In a robot's shoulder, two 6806 ball bearings (30 × 42 × 7 mm) share one 42 mm bore, and this piece holds their outer rings apart. Counted from the housing's open end, the bearings lie at 0 to 7 and 14 to 21 mm, against a lip at 21 mm; a sleeve 32.8 mm across and 7 mm long turns with the shaft between them, and the shaft's screws clamp the inner rings against its ends. It passes on up to 2 kN when the set is pressed together and about 100 N when somebody pushes the arm sideways. Two go into each robot, 100 a year.

This is a plain ring, 7 mm long to fill the gap between the bearings. It is turned and bored from aluminium bar, which costs little at 100 a year and makes both end faces parallel.

The length is held to 7 ±0.01 mm, and the same is asked of the sleeve's designer. At an ordinary ±0.2 mm, ring and sleeve could differ by 0.4 mm, and with the ring the longer one the screws would clamp the inner rings through the balls. So held, they differ by 0.02 mm at most, which is 0.01 mm for each bearing and within its axial play. For this the end left by parting off is faced again, and each ring is measured with a micrometer.

The outside is 41.9 mm, so it slides into the 42 mm bore without a press. The bore is 38 mm. That clears the turning sleeve by 2.6 mm all round and leaves a wall just under 2 mm thick, which bears on the outer rings.

Chamfers of 0.3 mm on the outer edges keep burrs out of the housing's bore. With them the end face is about 205 mm², so 2 kN of pressing force gives 10 MPa. Steel would bring nothing here.

CAD program (build123d, mm):

```python
"""Shoulder spacer. Its end at z = 0 lies 7 mm inside the housing's open end."""

import math
from collections import namedtuple
from build123d import *

Servo = namedtuple("Servo", "w near far t horn horn_h pcd screw bore mount_x mount_y mount plug")
LARGE = Servo(34, 17, 45, 40, 32, 3, 22, 3, 14, 13, -39, 4, (12, 3.8))
BEARINGS = {"6806": (30, 42, 7), "6804": (20, 32, 7), "6802": (15, 24, 5), "695": (5, 13, 4), "624": (4, 13, 5)}
Cartridge = namedtuple("Cartridge", "name servo bearing gap d pcd angle dowel_angle shaft")
SHOULDER_DRIVE = Cartridge("Shoulder", LARGE, "6806", 7, 56, 49, 25, 0, 39)


def sin(degrees):
    return math.sin(math.radians(degrees))


def cos(degrees):
    return math.cos(math.radians(degrees))


def outline(points, r=0):
    """A flat face through points, its corners rounded by r where the sides leave room."""
    points, edges, ends = [Vector(p) for p in points], [], []
    for a, b, c in zip(points[-1:] + points, points, points[1:] + points[:1]):
        u, v = (a - b).normalized(), (c - b).normalized()
        angle = u.get_angle(v) / 2
        back = min(r * cos(angle) / sin(angle), 0.48 * (a - b).length, 0.48 * (c - b).length) if angle < 89 else 0
        ends.append((b + u * back, b + v * back))
        edges.append([Edge.make_tangent_arc(b + u * back, -u, b + v * back)] if back else [])
    face = Face(Wire([e for k, arc in enumerate(edges) for e in (*arc, Edge.make_line(ends[k][1], ends[(k + 1) % len(ends)][0]))]))
    return face if face.normal_at().Z > 0 else -face


def turned(profile, plane=Plane.XY, r=0):
    """A profile of (radius, z) points revolved about the plane's normal."""
    return plane * Solid.revolve(Plane.XZ * outline(profile, r), 360, Axis.Z)


def cut(*solids):
    for solid in solids:
        add(solid, mode=Mode.SUBTRACT, clean=False)


def drill(holes):
    """Cuts a list of holes; threads are plain, at their major diameter."""
    bits = []
    for h in holes:
        r, depth = h["d"] / 2, h["depth"]
        size, reach = (h["tap"] / 2, h["tap_depth"]) if "tap" in h else (h.get("ream", h["d"]) / 2, depth)
        sink = h.get("countersink", 2 * size) / 2
        mouth = [(sink, 0), (size, sink - size)] if sink > size else [(size, 0)]
        bits.append(turned([(0, 0), *mouth, (size, reach), *([(r, reach), (r, depth)] if reach < depth else []), (0, depth + 0.6 * r)], Plane(h["at"], z_dir=h["along"])))
    cut(*bits)


def spacer_profile(drive, inner=False):
    """Between the bearings' outer rings, or between their inner ones, where it keeps the press's force off the balls."""
    bore, d, _ = BEARINGS[drive.bearing]
    r0, r1 = (bore / 2 + 0.1, bore / 2 + 1.4) if inner else (d / 2 - 2, d / 2 - 0.05)
    return [(r0, 0), (r1 - 0.3, 0), (r1, 0.3), (r1, drive.gap - 0.3), (r1 - 0.3, drive.gap), (r0, drive.gap)]


profile = spacer_profile(SHOULDER_DRIVE)  # the length is held within 0.01 mm of 7, and the sleeve's must be too
holes = ()

with BuildPart() as piece:
    with BuildSketch(Plane.XZ):
        Polygon(*profile, align=None)
    revolve(axis=Axis.Z)
    drill(holes)

result = piece.part
```
